A torch hose and a cable bundle pass along the axis of a robot's forearm joint, straight through a reducer whose hollow shaft spins at up to 2,750 rpm. They need a still lining. It must also be an insulator, as the hose carries welding current.

Datum: a faced pad on the cast cover behind the joint, 68 mm in diameter, with a 34 mm hole on the axis and three M4 threads on a 48 mm circle. The lining is held there. The spinning shaft has a bore of 36 mm. Beyond it, from 134 to 141 mm past the pad, a bronze bush with a 34.1 mm bore supports the far end; it turns ±155° with the forearm and may slide a little.

Hose and cables need a clear 28 mm and rub as they twist. 200 a year.

Between a 28 mm bundle and a 36 mm spinning bore there are 4 mm a side for the wall and its clearance. A 33.8 mm tube with a 30 mm bore uses 1.9 mm for the wall and leaves 1.1 mm to the shaft.

Acetal insulates, slides well on bronze, and is kind to the cables inside. If the tube ever touches the steel shaft, it wears without scoring it. It is turned and drilled from rod.

One end has a flange, 60 mm across and 4 mm thick, with three 4.5 mm holes for the M4 screws. It stops the tube from turning or creeping. The other end runs 146.5 mm past the pad, which is 5.5 mm beyond the bush. There it has 0.3 mm of play on the diameter, enough to slide and turn while the bush keeps it central.

The mouth at the flange has a 2 mm chamfer, and the far end a small one, so that the twisting bundle meets no sharp edge.

The part in FreeCAD (millimetres):

```python
"""J4 cable tube: the still lining of the forearm joint, J4.

x runs along the joint's axis toward the forearm. The face of the cover's pad, the datum, lies at x = 74: the flange is behind it, and the tube runs on to x = 220.5.
"""

import math
import FreeCAD as App
import Part
from FreeCAD import Vector


def polar(r, angle, at=(0, 0)):
    return at[0] + r * math.cos(math.radians(angle)), at[1] + r * math.sin(math.radians(angle))


def ring(circle, count, start=0, at=(0, 0)):
    return [polar(circle / 2, start + 360 * k / count, at) for k in range(count)]


CLEAR = {3: 3.4, 4: 4.5, 5: 5.5, 6: 6.6, 8: 9, 10: 11, 12: 13.5, 16: 18}  # ISO 273 medium, but for M16, which has 17.5 there
WAVE_32_OUTPUT = 25
J4_SEAT = 181.5
BELT_COVER_BACK = 76
J4_OUT = J4_SEAT + WAVE_32_OUTPUT
HUB_FLOOR = J4_OUT + 10
J4_TUBE_D = 33.8
J4_TUBE_SPOTS = ring(48, 3, 90)
TUBE_PAD = BELT_COVER_BACK - 2
J4_TUBE = [(30, TUBE_PAD - 4, 2), (60, TUBE_PAD - 4, 1), (60, TUBE_PAD), (J4_TUBE_D, TUBE_PAD), (J4_TUBE_D, HUB_FLOOR + 4, 0.5), (30, HUB_FLOOR + 4, 0.5)]


def corners(profile):
    """A turned profile as (radius, height), with its chamfers cut."""
    points, out = [Vector(p[0] / 2, p[1], 0) for p in profile], []
    for k, (p, here) in enumerate(zip(profile, points)):
        out += [here + (points[(k + step) % len(points)] - here).normalize() * p[2] for step in (-1, 1)] if len(p) > 2 else [here]
    return [(p.x, p.y) for p in out]


def spun(profile):
    """A profile revolved about the x axis."""
    points = [Vector(x, r, 0) for r, x in corners(profile)]
    half = Part.Face(Part.makePolygon(points + points[:1]))
    return half.revolve(Vector(0, 0, 0), Vector(1, 0, 0), 360)


holes = [Part.makeCylinder(CLEAR[4] / 2, 4 + 0.4, Vector(TUBE_PAD - 4 - 0.2, y, z), Vector(1, 0, 0)) for y, z in J4_TUBE_SPOTS]

result = spun(J4_TUBE).cut(holes)
Part.show(result)
```
